Fingers are wanted for a three-jaw air gripper that loads blanks of 160 mm diameter into lathes. One finger sits on each jaw, and the blank is held by its outside, over a band of about 20 mm.

Dimensions run outward from the gripper's axis. Each jaw has a flat top, 18 mm wide, from 20 to 54 mm with the gripper open. Two M6 threads, 13 deep, lie at 29 and 45. The jaw moves 8 mm inward to close and pushes with 460 N. The blank should be met about halfway through the stroke.

Coolant is always present. Setters change fingers at the machine with a hex key. A robot carries two grippers, so 6,000 fingers are needed each year.

To meet an 80 mm radius in mid-stroke, the gripping face has to stand at 84 mm when open; closed it is at 76. So the finger reaches well past the jaw: an L, from 20 to 98 mm, with an upright tip 14 mm thick at the end.

It is milled from flat C45 bar in two set-ups and zinc plated against coolant. The width is 18 mm, like the jaw's. The arm is 12 mm thick, and the tip rises to 34, which leaves 22 mm of gripping height. A slot of 24 x 9 mm goes through the overhanging part.

That slot is the weakest place. With the force at the very top of the tip, bending is 460 x 28 = 12,900 N mm on 9 x 12² / 6 = 216 mm³. That is 60 MPa, and 4 more from the direct pull, which is low for C45.

The two M6 heads sink flush, 6 mm deep, so nothing stands under the blank.

The part in CadQuery (millimetres):

```python
"""Finger."""

import cadquery as cq

CLEARANCE = {3: 3.4, 4: 4.5, 5: 5.5, 6: 6.6, 8: 9, 10: 11, 12: 13.5, 16: 17.5, 24: 30}
COUNTERBORE = {4: 8, 5: 10, 6: 11, 8: 15, 10: 18, 12: 20}

JAW_SCREWS = [(29, 0), (45, 0)]
FINGER_SPAN, FINGER_WIDTH, FINGER_THICK, FINGER_TIP, FINGER_SLOT = (20, 98), 18, 12, (14, 34), (56, 80, 9)

(root, end), (tip, height), (start, stop, width) = FINGER_SPAN, FINGER_TIP, FINGER_SLOT
top = cq.Workplane("XY", origin=(0, 0, FINGER_THICK))

finger = (
    cq.Workplane("XY")
    .center((root + end) / 2, 0)
    .rect(end - root, FINGER_WIDTH)
    .extrude(height)
    .edges("|Z")
    .fillet(3)
    .cut(top.rect(2 * (end - tip), 40).extrude(height))
    .copyWorkplane(top)
    .pushPoints([((start + stop) / 2, 0)])
    .slot2D(stop - start, width)
    .cutBlind(-FINGER_THICK)
    .copyWorkplane(top)
    .pushPoints(JAW_SCREWS)
    .cboreHole(CLEARANCE[6], COUNTERBORE[6], 6, FINGER_THICK)
)

result = finger
```
